This conductor joins a wire terminal to a fixed contact in a switch block: 5 A at 250 V, 400,000 a year.

Datum: the terminal screw's axis at the plastic seat; y toward the contact, z up.
- Screw: M3, tightened to 0.5 N m, with a clamp washer 5.8 square. A well 4.2 square lies below.
- Case: glass-filled PBT. Cheeks 6.1 apart in y stand at the seat's corners; the two away from the contact are 3.3 apart in x.
- Contact: a rivet with a 1.5 shank and its head toward +y, on a face at y = 6.4, z = -6.8.
- Slots for pressing in: 3.36 x 0.76 at y = 6.0, from z = -9 to -12.2; 2.96 x 0.76 at y = -4.1, from z = -1.15 to -4.7.
- Earthed housing: 4.1 to one side of the axis, and 7.4 behind it. Creepage to it must be 4 mm.

It goes in from above and must not lift when the screw is undone.

One strip bent like a staple reaches terminal, contact and both slots without a joint. Brass, 0.8 mm thick, conducts well, bends to an inside radius of 0.7 mm and takes a thread. A progressive die pierces, taps, bends and cuts it off.

The pad is 6 mm square and bears on the cheeks, but these take only part of the screw's torque. Away from the contact, the cut corners leave (4 - 3.3) / 2 = 0.35 mm of edge on each cheek. At 130 MPa, about the strength of the case's plastic, 0.35 x 0.8 mm carries 36 N, or 0.18 N m over the 5 mm between the bearing corners. Leg and tang take the other 0.32 N m, 32 N each over 10.1 mm, so the first samples must show that the contact stays in place at 0.5 N m. A drawn collar 1 mm deep brings the M3 thread to 1.8 mm, over three pitches, where the bare strip has less than two.

The contact leg is 3.4 mm wide. At the rivet's hole it keeps (3.4 - 1.5) x 0.8 = 1.5 mm², or 3.3 A/mm².

Leg and tang are 0.04 mm larger than their slots. Their ends are pointed to find the way in, and barbs of 0.15 mm a side resist lifting.

The pad's two corners away from the contact are cut by 1 mm to lengthen the creepage path to the housing.

The model, in build123d:

```python
"""NO strip."""

from math import radians, tan
from build123d import *

DOWN = (0, 0, -1)
BACK = (0, -1, 0)
DRAFT = 1
SLIM_DRAFT = 0.6
FAR = 60  # beyond every piece of the body
AXIS_Z = 10.2  # the contact's middle; this, NO_Z and LEG_Z are heights in the switch
LEAD_IN = 0.3
NO_Y = 14
NO_Z = 17
STRIP_T, STRIP_R, PAD, LEG_W, TANG_W, COLLAR_H = 0.8, 0.7, 6, 3.4, 3, 1
LEG_Z = 5
TANG_L = 4.5
BITE, BITE_L = 0.15, 1.2  # both ends are pointed, with barbs that dig into the slots
PAD_CUT = 1  # off the NO pad's rear corners, for 4 mm of creepage to the earthed housing
CONTACT_H = 0.8
RIVET_D = 1.5
GAP = 0.5  # at each of the two breaks
BRIDGE_T = 0.5
NC_FACE = 3.4
BRIDGE_Y = NC_FACE + 2 * CONTACT_H + BRIDGE_T / 2
NO_FACE = BRIDGE_Y + BRIDGE_T / 2 + 2 * CONTACT_H + GAP
TANG_REACH = PAD / 2 + STRIP_R + STRIP_T
M3_PAN = (3, 5.6, 2.4, 0)


def block(x, y, z, r=0, draft=SLIM_DRAFT):
    """A block between two x and two y at the first z; it narrows toward the second."""
    with BuildPart() as part:
        with BuildSketch(Plane((sum(x) / 2, sum(y) / 2, z[0]), (1, 0, 0), (0, 0, z[1] - z[0]))) as plan:
            Rectangle(abs(x[1] - x[0]), abs(y[1] - y[0]))
            if r:
                fillet(plan.vertices(), r)
        extrude(amount=abs(z[1] - z[0]), taper=draft)
    return part.part


def post(d, at, way, length, draft=DRAFT):
    """A round post or core that is d across where it starts."""
    plane = Plane(at, z_dir=way)
    return Solid.make_cone(d / 2, d / 2 - length * tan(radians(draft)), length, plane) if draft else Solid.make_cylinder(d / 2, length, plane)


def about(half, middle=0):
    return middle - half, middle + half


NO = (NO_Y, NO_Z, NO_FACE, -1)


def terminal_strip(y, top, face, way, cut=0):
    """A staple of strip about its screw's axis, z = 0 under the pad, the contact leg toward +y."""
    reach = way * (face - y)
    with BuildPart() as strip:
        with BuildSketch(Plane.YZ) as side:
            corners = [(-TANG_REACH, -TANG_L), (-TANG_REACH, STRIP_T), (reach, STRIP_T), (reach, LEG_Z - top)]
            Polygon(*corners, (reach - STRIP_T, LEG_Z - top), (reach - STRIP_T, 0), (STRIP_T - TANG_REACH, 0), (STRIP_T - TANG_REACH, -TANG_L), align=None)
            fillet(side.vertices().group_by(Axis.Y)[-2], STRIP_R)
            fillet(side.vertices().group_by(Axis.Y)[-1], STRIP_R + STRIP_T)
        extrude(amount=PAD / 2, both=True)
        with BuildSketch() as plan:
            Rectangle(PAD, PAD)
            if cut:
                chamfer(plan.vertices().group_by(Axis.Y)[0], cut)
            Rectangle(LEG_W, FAR, align=(Align.CENTER, Align.MIN))
            Rectangle(TANG_W, FAR)
        extrude(amount=FAR, both=True, mode=Mode.INTERSECT)
        for wide, y, end in ((LEG_W, reach, LEG_Z - top), (TANG_W, STRIP_T - TANG_REACH, -TANG_L)):
            add(block(about(PAD), (y - STRIP_T, y), (end, end + BITE_L), draft=0), mode=Mode.SUBTRACT)
            with BuildSketch(Plane.XZ.offset(-y)):
                Polygon((LEAD_IN - wide / 2, end), (wide / 2 - LEAD_IN, end), (wide / 2 + BITE, end + BITE_L), (-wide / 2 - BITE, end + BITE_L), align=None)
            extrude(amount=STRIP_T)
        add(post(M3_PAN[0] + STRIP_T, (0, 0, 0), DOWN, COLLAR_H, 0))
        add(post(M3_PAN[0], (0, 0, STRIP_T), DOWN, STRIP_T + COLLAR_H, 0), mode=Mode.SUBTRACT)
        add(post(RIVET_D, (0, reach, AXIS_Z - top), BACK, STRIP_T, 0), mode=Mode.SUBTRACT)
    return strip.part


result = terminal_strip(*NO, PAD_CUT)
```
